Sixty thousand of these a year, three to a servo. Each one holds an end of a fixed 2.0 mm hardened pin in a glass-filled nylon housing, and gives the steel gear on that pin a face to run against.

Take the housing's surface as datum. The nylon there is at least 1.4 mm thick, in a boss at least 6 mm across or in an open floor. The gear's end hub is up to 4.0 mm in diameter. It starts 0.3 mm above the surface and may have another 0.2 mm of end play.

At stall the pin pushes sideways with about 130 N. The pin is slid in by hand from the gear's side, sometimes blind, and must come out again for service. Everything is greased.

The hole in the nylon has a mouth flared over 0.3 mm, and whatever goes in has a 0.2 mm chamfer, so only 0.8 mm of a 1.3 mm seat bears. A 2 mm pin straight in the nylon would press on it with 130 / (2 x 0.8) = 81 MPa. A bush of 3.6 mm diameter brings that down to 130 / (3.6 x 0.8) = 45 MPa, under half of the 100 MPa or so at which moist glass-filled nylon breaks, and it keeps the steel hub from rubbing on plastic.

Brass runs well against greased steel and turns fast from bar. The seat is 1.3 mm long and knurled, so it bites into the nylon, with a 0.2 mm chamfer to start it. It measures 3.6 mm over the knurl and is pressed into a 3.57 mm hole.

The flange is 4.6 mm across, wider than the largest hub, and 0.3 mm thick, which sets the gear's height.

The bore is reamed to 2.005 mm: close enough to hold the pin upright, loose enough to slide. Its mouth on the flange side flares at 30 degrees a side over 0.3 mm, so a pin finds it blind.

The part in build123d (millimetres):

```python
"""Pin bush, flange up; the housing's surface is at z = 1.3. The seat is drawn plain, at its size over the knurl that bites into the nylon."""

from math import radians, tan
from build123d import *

UP = (Align.CENTER, Align.CENTER, Align.MIN)
LEAD_IN, MOUTH_ANGLE = 0.3, 30  # depth of the bore's mouth, and the angle a side by which it flares
BUSH_D, BUSH_L, BUSH_BORE, BUSH_FLANGE_D, BUSH_FLANGE_T = 3.6, 1.3, 2.005, 4.6, 0.3
BUSH_CHAMFER = 0.2


def mouth(d):
    """The room of the lead-in to a bore that runs from z = 0 toward +z."""
    with BuildPart() as room:
        Cone(d / 2 + LEAD_IN * tan(radians(MOUTH_ANGLE)), d / 2, LEAD_IN, align=UP)
    return room.part


with BuildPart() as bush:
    Cylinder(BUSH_D / 2, BUSH_L, align=UP)
    chamfer(bush.edges().group_by(Axis.Z)[0], BUSH_CHAMFER)
    with Locations((0, 0, BUSH_L)):
        Cylinder(BUSH_FLANGE_D / 2, BUSH_FLANGE_T, align=UP)
    Hole(BUSH_BORE / 2)
    with Locations((0, 0, BUSH_L + BUSH_FLANGE_T)):
        add(mouth(BUSH_BORE), rotation=(180, 0, 0), mode=Mode.SUBTRACT)

result = bush.part
```
